Within a viscometer's head, one upright part links the lift's arm, a floor plate and a motor shelf, and keeps the motor square to the arm while 250 N presses the floor down at x 48. Taking x from the arm's end face, y from its middle and z from the floor's top, the arm covers z 24 to 68, with M5 screws at z 35 and 57 and 4 mm dowels at z 28 and 46; the shelf, on the far side, has M4 threads at y ±10 and 4 mm dowels at y ±19.5, all at z 80; M4 screws rise from the floor at x 5, y ±18. It also carries two sensors on M3 screws at y ±9.5, z 7.75 and 59, a flat cover on the arm's side at y 18, z 30 and 66, and an M3 stay at z 112 toward the back, and passes two 4 mm cables at z 70; 120 a year.

Motor and arm must agree in angle, so both pairs of dowel holes are reamed in one set-up in a milled 6061 plate. They are slip fits of 4.05 mm; the dowels stay pressed in the neighbours.

The plate is 52 wide, 118 high and 10 thick. The worst bending lies between floor and arm, at the lower sensor's holes: 250 N x 43 mm = 10.8 N m on about 760 mm³, or 14 MPa. The thickness also gives the floor's M4 screws 3 mm of metal on each side, with threads 9 mm deep in the lower edge.

The shelf's screw heads sink 4.5 mm into the arm's side, so the flat cover can lie over one of them. A 12 mm hole at the arm's top edge passes the two cables.

The model, in build123d:

```python
"""Head wall: x from the arm's end face, y from its middle, z from 12 mm below the floor's top."""

from build123d import *

UP = (0, 0, 1)
DOWN = (0, 0, -1)
RIGHT = (1, 0, 0)
LEFT = (-1, 0, 0)
BACK = (0, 1, 0)
HANGING = (Align.CENTER, Align.CENTER, Align.MAX)


def spots(points, out):
    """Places for holes and fasteners: at each point, with z pointing out of the face."""
    return [Plane(point, z_dir=out).location for point in points]


def level(points, z, out=UP):
    return spots([(x, y, z) for x, y in points], out)


def across(points, y, out):
    return spots([(x, y, z) for x, z in points], out)


def along(points, x, out):
    return spots([(x, y, z) for y, z in points], out)


def grid(xs, ys):
    return [(x, y) for x in xs for y in ys]


def shifted(points, by):
    return [(x + by[0], y + by[1]) for x, y in points]


PITCH = {2: 0.4, 2.5: 0.45, 3: 0.5, 4: 0.7, 5: 0.8, 6: 1, 8: 1.25}
CLEAR = {2: 2.4, 3: 3.4, 4: 4.5, 5: 5.5, 6: 6.6}
COUNTERBORE = {3: 6.5, 4: 8, 5: 9.5, 6: 11}
LEAD_IN = 0.5
SLIP = 0.05
DOWEL_D = 4
BASE_H = 190
FOOT_H = 12
DECK_Z = FOOT_H + BASE_H
CARRIAGE_Z = 94
ARM_H = 44
ARM_SCREW_Z = (11, 33)
HEAD_DOWEL_Z = (4, ARM_H / 2)
HEAD_Z = 260
HEAD_LOW = 0.5
SHELL_T = 2.5
FLOOR_Z = HEAD_LOW + SHELL_T
FLOOR_T = 9
FLOOR_TOP = FLOOR_Z + FLOOR_T
STAY_Z = 124
WALL_T = 10
WALL_W = 52
WALL_TOP = 130
WALL_FOOT_Y = (-18, 18)
WALL_CABLE_D = 12
ARM_Z = DECK_Z + CARRIAGE_Z - HEAD_Z
BLANK_HOLES = grid((18,), (ARM_Z + 6, ARM_Z + ARM_H - 2))
SHELF_Z = 88
SHELF_T = 8
SHELF_SCREW_Y = (-10, 10)
SHELF_DOWEL_Y = (-19.5, 19.5)
WHEEL_Z = 70
WHEEL_T = 2
YOKE_Z = 20
CODE_T = 0.5
FORK_SCREW_Y = (-9.5, 9.5)
FORK_Z = (YOKE_Z - CODE_T / 2, WHEEL_Z + WHEEL_T / 2)


def block(xs, ys, zs, mode=Mode.ADD):
    with Locations((sum(xs) / 2, sum(ys) / 2, sum(zs) / 2)):
        Box(abs(xs[1] - xs[0]), abs(ys[1] - ys[0]), abs(zs[1] - zs[0]), mode=mode)


def about(size):
    return -size / 2, size / 2


def drilled(places, d, depth):
    with Locations(*places):
        Cylinder(d / 2, depth, align=HANGING, mode=Mode.SUBTRACT)


def sunk(places, d, wide):
    with Locations(*places):
        Cone(d / 2, wide / 2, (wide - d) / 2, align=HANGING, mode=Mode.SUBTRACT)


def seat(places, d, depth):
    """A bored or reamed hole with its lead-in."""
    drilled(places, d, depth)
    sunk(places, d, d + 2 * LEAD_IN)


def tapped(places, d, depth):
    """A blind thread, drilled three pitches deeper."""
    drilled(places, d, depth)
    drilled(places, d - PITCH[d], depth + 3 * PITCH[d])


def counterbored(places, d, depth, recess):
    drilled(places, CLEAR[d], depth)
    drilled(places, COUNTERBORE[d], recess)


SHELF_HOLES, SHELF_DOWELS = (grid(ys, (SHELF_Z + SHELF_T / 2,)) for ys in (SHELF_SCREW_Y, SHELF_DOWEL_Y))
HEAD_DOWELS = shifted(grid((0,), HEAD_DOWEL_Z), (0, ARM_Z))

with BuildPart() as wall:
    block((0, WALL_T), about(WALL_W), (FLOOR_TOP, WALL_TOP))
    drilled(along([(0, ARM_Z + z) for z in ARM_SCREW_Z], 0, LEFT), 5, WALL_T)
    drilled(along(grid(FORK_SCREW_Y, FORK_Z) + BLANK_HOLES, 0, LEFT), 3, WALL_T)
    counterbored(along(SHELF_HOLES, 0, LEFT), 4, WALL_T, 4.5)
    seat(along(HEAD_DOWELS, 0, LEFT) + along(SHELF_DOWELS, WALL_T, RIGHT), DOWEL_D + SLIP, WALL_T)
    seat(along([(0, ARM_Z + ARM_H + 2)], 0, LEFT), WALL_CABLE_D, WALL_T)
    tapped(level(grid((WALL_T / 2,), WALL_FOOT_Y), FLOOR_TOP, DOWN), 4, 9)
    tapped(across([(WALL_T / 2, STAY_Z)], WALL_W / 2, BACK), 3, 7)

result = wall.part
```
